Please design the fixed backbone of the robot's lift, 200 a year. It stands on a floor 10 mm above the mounting face, inside a column with a 215 mm mouth that slides up past it for service. Offsets are from the column's axis, heights from the mounting face.

- Two size 15 rails, 410 mm long with M4 holes every 60 mm, lie 48 mm either side on a plane 70 mm off, from 22 to 432 mm high. Their runners span 130 mm.
- The ball screw runs between them, 72 mm off. Its nut bracket is 57 mm wide and reaches 91.5 mm off.
- The screw's lower bearing block bolts to a face 93 mm off, 41 mm high; the upper one sits on top, 418 mm high.
- The lift's home sensor is held by an M3 screw 70.5 mm to the left (-X), on a face 37 mm off, 80.5 mm high.

The lifted mass is centred on the axis. At worst it hits the top stops: about 5 kN upward, 74.5 mm off (900 N/mm × 5.5 mm, to be tested), while the screw pushes down with 1.4 kN.

Rails, screw and column all run the same way, so one section serves the full 408 mm: an extrusion in 6063-T6. Both ends, the rail seats and the channel's floor are then milled in one set-up, which keeps rails and screw parallel.

The back follows a 104 mm radius, 3.5 mm inside the column's mouth. A channel 60 mm wide gives the nut bracket 1.5 mm on each side and behind. The web there is 11 mm thick in the middle and 6.6 mm at the channel's corners.

Two 8 mm wings reach forward to 37 mm from the axis and pass the runners with 1.5 mm to spare. They roughly triple the stiffness against tipping. A crash bends the spine with 5 kN × 74.5 mm − 1.4 kN × 72 mm = 270 N m, or about 17 MPa on a section modulus of 16 cm³.

One rail lies against a 2 mm shoulder; the other has 0.5 mm of play, to be set parallel. Two dowel holes in the foot fix the spine's place.

The model, in FreeCAD:

```python
"""Spine. Z = 0 is its foot, 10 mm above the mounting face; its curved back looks to -Y, named FRONT here."""

import FreeCAD as App
import Part
from FreeCAD import Vector

PITCH = {2: 0.4, 2.5: 0.45, 3: 0.5, 4: 0.7, 5: 0.8, 6: 1, 10: 1}
CLEARANCE = {2: 2.4, 2.5: 2.9, 3: 3.4, 4: 4.5, 5: 5.5, 6: 6.6}
COUNTERBORE = {3: 6.5, 4: 8, 5: 10, 6: 11}
PRESS = 0.025
DOWEL_PLAY = 0.02
SENSOR_SCREW = 8.5
FLOOR_Z = 10  # the flange's top inside the column
SPINE_R, SPINE_TOP, SPINE_FACE, SPINE_HALF, SPINE_WING, SPINE_END = 104, 418, -70, 74.5, 8, -37
CHANNEL_HALF, CHANNEL_FLOOR, SPINE_CORNER = 30, -93, 2
RAIL_X = 48
RAIL_Z = 22
RAIL_L = 410
RAIL_W = 15
RAIL_PITCH = 60
RAIL_SHOULDER, RAIL_EDGES = 2, (-RAIL_X - RAIL_W / 2 - 0.5, RAIL_X + RAIL_W / 2)  # the right rail lies against its shoulder; the left one is set parallel to it
SCREW_Y = -72
THRUST_Z = 31.5
THRUST_LIP = 2.5
THRUST_BEARING = (10, 26, 8)
SPACER_H = 3
LOCK_NUT_H = 6
THRUST_SHIM = (19, 26, 0.5)
THRUST_H = THRUST_LIP + 2 * THRUST_BEARING[2] + THRUST_SHIM[2]
BEARING_BLOCK_SCREW_X = 19
SPINE_WEB_GRIP = 4
COLUMN_REST_Z = 295
FLAG_Z = 72
UP = Vector(0, 0, 1)
DOWN = Vector(0, 0, -1)
FRONT = Vector(0, -1, 0)
BACK = Vector(0, 1, 0)


def moved(points, by):
    return [(x + by[0], y + by[1]) for x, y in points]


def on(points, z, way=UP):
    """Places on a level face, each with the direction out of the metal."""
    return [(Vector(x, y, z), way) for x, y in points]


def on_wall(points, y, way):
    """Places on an upright face, with their heights counted from the mounting face."""
    return [(Vector(x, y, z - FLOOR_Z), way) for x, z in points]


SPINE_WING_X = SPINE_HALF - SPINE_WING / 2
SPINE_BOLTS = [(side * x, y) for side in (-1, 1) for x, y in ((37, -87), (59, -77))]
SPINE_WING_BOLTS = [(side * SPINE_WING_X, -43) for side in (-1, 1)]
SPINE_DOWELS = [(side * SPINE_WING_X, -60) for side in (-1, 1)]
RAIL_HOLES = [RAIL_L / 2 + k * RAIL_PITCH for k in range(-3, 4)]
RAIL_SCREWS = [(side * RAIL_X, RAIL_Z + z) for side in (-1, 1) for z in RAIL_HOLES]
BEARING_BLOCK_SCREWS = [(side * BEARING_BLOCK_SCREW_X, THRUST_Z + THRUST_H / 2) for side in (-1, 1)]
STEADY_HOLES = [(side * 36.5, -7) for side in (-1, 1)]
STEADY_SCREWS = moved(STEADY_HOLES, (0, SCREW_Y))
LIFT_SENSOR_SCREW = [(-SPINE_WING_X, FLAG_Z + SENSOR_SCREW)]
THRUST_DOWEL = [(0, THRUST_Z + THRUST_H / 2)]
LOCK_NUT_Z = THRUST_Z + THRUST_LIP - SPACER_H - LOCK_NUT_H
SERVICE_HOLES = [(0, LOCK_NUT_Z + LOCK_NUT_H / 2), (0, COLUMN_REST_Z)]


def block(xs, ys, zs):
    return Part.makeBox(xs[1] - xs[0], ys[1] - ys[0], zs[1] - zs[0], Vector(xs[0], ys[0], zs[0]))


def across(width, middle=0):
    return middle - width / 2, middle + width / 2


def drill(body, seats, d, depth, point=False):
    for place, way in seats:
        body = body.cut(Part.makeCylinder(d / 2, depth, place, way * -1))
        if point:
            body = body.cut(Part.makeCone(d / 2, 0, 0.3 * d, place - way * depth, way * -1))
    return body


def tap(body, seats, thread, depth, run_out=3):
    """A blind thread, with its core hole so many pitches deeper."""
    body = drill(body, seats, thread, depth)
    return drill(body, seats, thread - PITCH[thread], depth + run_out * PITCH[thread], point=True)


def counterbore(body, seats, thread, sunk, depth):
    body = drill(body, seats, COUNTERBORE[thread], sunk)
    return drill(body, seats, CLEARANCE[thread], depth)


height = SPINE_TOP - FLOOR_Z
spine = Part.makeCylinder(SPINE_R, height)
spine = spine.common(block(across(2 * SPINE_HALF), (SPINE_END - SPINE_R, SPINE_END), (0, height)))

back = SPINE_FACE + RAIL_SHOULDER
pocket = block(across(2 * (SPINE_HALF - SPINE_WING)), (back, back + SPINE_R), (0, height))
pocket = pocket.makeFillet(SPINE_CORNER, [e for e in pocket.Edges if abs(e.Length - height) < 1e-6])
spine = spine.cut(pocket)
spine = spine.cut(block(RAIL_EDGES, (SPINE_FACE, 0), (0, height)))
spine = spine.cut(block(across(2 * CHANNEL_HALF), (CHANNEL_FLOOR, 0), (0, height)))

spine = tap(spine, on(SPINE_BOLTS, 0, DOWN), 5, 13)
spine = tap(spine, on(SPINE_WING_BOLTS, 0, DOWN), 4, 12)
spine = drill(spine, on(SPINE_DOWELS, 0, DOWN), 4 + DOWEL_PLAY, 9, point=True)
spine = tap(spine, on(STEADY_SCREWS, height), 6, 16.5)
spine = tap(spine, on_wall(RAIL_SCREWS, SPINE_FACE, BACK), 4, 10.5)
bolts = on_wall(BEARING_BLOCK_SCREWS, -SPINE_R, FRONT)
spine = counterbore(spine, bolts, 5, SPINE_R + CHANNEL_FLOOR - SPINE_WEB_GRIP, SPINE_R + CHANNEL_FLOOR)
spine = drill(spine, on_wall(THRUST_DOWEL, CHANNEL_FLOOR, BACK), 4 - PRESS, SPINE_R + CHANNEL_FLOOR + 1)
spine = tap(spine, on_wall(LIFT_SENSOR_SCREW, SPINE_END, BACK), 3, 6.5)
# For work on belt or motor, an M5 x 30 in the lower hole locks the ball screw by a flat of its lock nut, and one in the upper carries the raised column
spine = drill(spine, on_wall(SERVICE_HOLES, CHANNEL_FLOOR, BACK), 5, SPINE_R + CHANNEL_FLOOR + 1)

result = spine
Part.show(result)
```
